Holds the trailing third wheel of a desk-top robot and swings with it about an upright axis.

- Datum: the wheel's centre, 15 mm above the floor.
- Wheel: tyre 30 × 11 mm, between two 20 mm washers whose outer faces are 16.2 mm apart. It goes in from below, and an M6 bolt then clamps the washers.
- Swivel: upright axis 13 mm ahead of the datum. A plastic hub has a shoulder 10 mm across, facing down, 25 mm above the datum, with an 8 mm shank below it for a nut 10 mm across flats.
- Screw ends hang from the frame down to 28.4 mm above the datum.
- Load: 12 N up through the wheel.
- The shop's brake can't close a channel deeper than it is wide.
- Two a year.

The wheel wants a leg on each side, and the hub wants a flat plate ahead of it. One T-shaped blank gives both: a 12 mm strip bent into a U, with a tongue from its web. I use 1.5 mm 5052, which takes the 1.5 mm bends.

The U is 16.5 mm wide inside, so the wheel slips in with 0.3 mm to spare and the nut draws the legs against the washers. It is over 30 mm deep, too deep for the brake, so it is bent over a mandrel. The axle's 6.6 mm holes are drilled afterwards, in line.

The web's top lies at 25 mm, against the hub's shoulder. The tongue is 11 mm wide and so stays clear of both bends. Its 8.1 mm hole leaves 1.45 mm on each side. Even without help from the clamped hub, 12 N × 13 mm over 1.09 mm³ gives 143 MPa there, below the yield near 190.

The model, in CadQuery:

```python
"""Fork. A U of strip about the axle, with a tongue that reaches forward to the swivel."""

import cadquery as cq

TYRE_D = 30
AXLE_Z = TYRE_D / 2
M6_HOLE = 6.6
SHEET, STRIP_W = 1.5, 12
ARCH_TOP = 46.5
TRAIL = 13
FORK_BEND_R, FORK_BELOW, FORK_CORNER = 1.5, 7, 1.5
TONGUE_W, TONGUE_HOLE, FORK_PLAY = 11, 8.1, 0.3
AXLE_WASHER_T = 2
CASTER_RIM_W = 11.8
AXLE_FLOAT = 0.4
AXLE_JOURNAL_L = CASTER_RIM_W + AXLE_FLOAT
FORK_GAP = AXLE_JOURNAL_L + 2 * AXLE_WASHER_T + FORK_PLAY  # the wheel slips in, and the nut then draws the legs against the washers
SWIVEL_FLANGE_T = 0.8
SWIVEL_FLOAT = 0.1
HUB_HEAD_L = 5.6
HUB_TOP = ARCH_TOP - SWIVEL_FLANGE_T - SWIVEL_FLOAT
FORK_TOP = HUB_TOP - HUB_HEAD_L
FORK_RISE = FORK_TOP - AXLE_Z


def bent_block(width, top, radius):
    """A block from the leg ends up to top, with its two upper corners rounded."""
    return (
        cq.Workplane("XY", origin=(0, 0, -FORK_BELOW))
        .box(width, STRIP_W, top + FORK_BELOW, centered=(True, True, False))
        .edges("|Y and >Z")
        .fillet(radius)
    )


fork = (
    bent_block(FORK_GAP + 2 * SHEET, FORK_RISE, FORK_BEND_R + SHEET)
    .cut(bent_block(FORK_GAP, FORK_RISE - SHEET, FORK_BEND_R))
    .edges("|X and <Z")
    .fillet(FORK_CORNER)
)

tongue_plane = cq.Workplane("XY", origin=(0, 0, FORK_RISE - SHEET))
tongue = (
    tongue_plane.rect(TONGUE_W, TRAIL, centered=(True, False))
    .extrude(SHEET)
    .union(tongue_plane.center(0, TRAIL).circle(TONGUE_W / 2).extrude(SHEET))
    .cut(tongue_plane.center(0, TRAIL).circle(TONGUE_HOLE / 2).extrude(SHEET))
)

axle_hole = cq.Workplane("YZ").circle(M6_HOLE / 2).extrude(FORK_GAP, both=True)

result = fork.union(tongue).cut(axle_hole)
```
